A laser head hangs on this plate, which rolls along the front of a level arm. Datum: the arm's centre line and the plate's own middle; z is up.

- Three wheels of 24 mm run behind it on M5 axles: two above at z = 21, one below at x = 0, z = -21. The upper axles are about 50 apart. The lower one is clamped in an eccentric bush, which is turned to press the wheels to the arm and needs a round seat of 7.6, centred 0.5 to the right.
- The head bears on two upright ribs, 6 wide and 5 high, at x = -10 and 10, from z = -53.5 to 26.5. M3 threads lie in them at z = -32.5 and 14.5.
- A belt clamp behind has M3 threads at x = -10 and 10, z = 0.
- End stops meet the plate's edges at z = -14 to -10, 16 from the middle, over at least 1 mm of its thickness, with up to 100 N.
- On the left, a switch tip stands at x = -14.2, z = -28.4 when the stop meets. A rubber pad 2.4 thick, on this plate, must touch it 1 mm of travel earlier.
- Head 0.25 kg; 4,000 a year.

I cut the outline by laser from 5 mm 5052 sheet and drill all holes in a jig, because the axles' positions set how the wheels run.

The shape is a cross. A wing 70 wide carries the upper axles, 51 apart. An upright 32 wide gives both stop edges at 16. Below z = -23.5 it narrows to a toe of 25.6: the pad on its edge at -12.8 reaches -15.2, so it touches the switch 1 mm before the stop meets. The toe leaves only 1.1 mm of metal outside the lower head holes, which I accept for a 0.25 kg head on four screws.

The ribs cover the belt clamp's screws, so those are countersunk. The lower axle's head can stand proud, because it falls in the 14 mm gap between the ribs. The upper axles are countersunk too, 2.65 deep, and 5 mm sheet leaves 2.35 of straight hole under them.

A stop's 100 N on 4 x 1 mm of edge is 25 MPa, far below the 190 or so at which 5052-H32 yields.

CAD program (CadQuery, mm):

```python
"""Trolley plate. Its y is the brief's z, up; its own z runs from the wheels' side, at 0, to the head's side."""

import cadquery as cq

CELL = 20
SLOT_MOUTH, SLOT_THROAT = 8.2, 6.2
RAIL_Z = 62
CLEAR_M3 = 3.4
WHEEL_D = 24
WHEEL_W = 11
AXLE_FIT = 5.1
SPACER_L = 6
ECCENTRIC_THROW = 0.5
ECCENTRIC_SEAT = 7.6
WHEEL_OUT = WHEEL_D / 2 - (SLOT_MOUTH - SLOT_THROAT) / 2  # from the profile's face to the axle
STAND = WHEEL_W / 2 + SPACER_L  # from the wheel's middle to a plate
PLATE_T = 4
UPPER_Z = RAIL_Z + STAND
DECK_Z = UPPER_Z + PLATE_T
ARM_Z = DECK_Z + CELL / 2
TROLLEY_T, TROLLEY_W, TROLLEY_POST, TROLLEY_CORNER = 5, 70, 32, 2
WING_BOTTOM, WING_TOP, POST_BOTTOM, POST_TOP = -5.5, 32, -37.5, 42.5
TROLLEY_AXLE_X, TROLLEY_AXLE_Z = 25.5, CELL / 2 + WHEEL_OUT
TOE_W, TOE_TOP, TOE_CORNER = 25.6, -23.5, 1.5  # the post meets the left end stop 1 after the rubber pad on its toe has met the switch
SUNK_M5, SUNK_M3 = 10.4, 6.9  # countersinks to ISO 15065 and for ISO 10642; the heads lie just under the face
JAW_SCREW_X = 10
SINK_Z = 34
RIB_X = 10
MOUNT_Z = (21, 68)
TOP_AXLES = [(-TROLLEY_AXLE_X, TROLLEY_AXLE_Z), (TROLLEY_AXLE_X, TROLLEY_AXLE_Z)]
LOW_AXLE = (0, -TROLLEY_AXLE_Z)
MOUNT_HOLES = [(x, SINK_Z + z - ARM_Z) for x in (-RIB_X, RIB_X) for z in MOUNT_Z]
JAW_HOLES = [(-JAW_SCREW_X, 0), (JAW_SCREW_X, 0)]

plate = (
    cq.Workplane("XY")
    .moveTo(0, (WING_TOP + WING_BOTTOM) / 2)
    .rect(TROLLEY_W, WING_TOP - WING_BOTTOM)
    .extrude(TROLLEY_T)
    .moveTo(0, (POST_TOP + TOE_TOP) / 2)
    .rect(TROLLEY_POST, POST_TOP - TOE_TOP)
    .extrude(TROLLEY_T)
    .moveTo(0, (TOE_TOP + POST_BOTTOM) / 2)
    .rect(TOE_W, TOE_TOP - POST_BOTTOM)
    .extrude(TROLLEY_T)
)
plate = plate.edges("|Z").filter(lambda e: abs(e.Center().y - TOE_TOP) > 0.1).fillet(TROLLEY_CORNER)
plate = plate.edges("|Z").filter(lambda e: abs(e.Center().y - TOE_TOP) < 0.1).fillet(TOE_CORNER)
plate = (
    plate.faces(">Z")
    .workplane(origin=(0, 0, TROLLEY_T))
    .pushPoints(TOP_AXLES)
    .cskHole(AXLE_FIT, SUNK_M5, 90)
    .pushPoints(JAW_HOLES)
    .cskHole(CLEAR_M3, SUNK_M3, 90)
    .pushPoints([(LOW_AXLE[0] + ECCENTRIC_THROW, LOW_AXLE[1])])
    .hole(ECCENTRIC_SEAT)
    .pushPoints(MOUNT_HOLES)
    .hole(CLEAR_M3)
)

result = plate
```
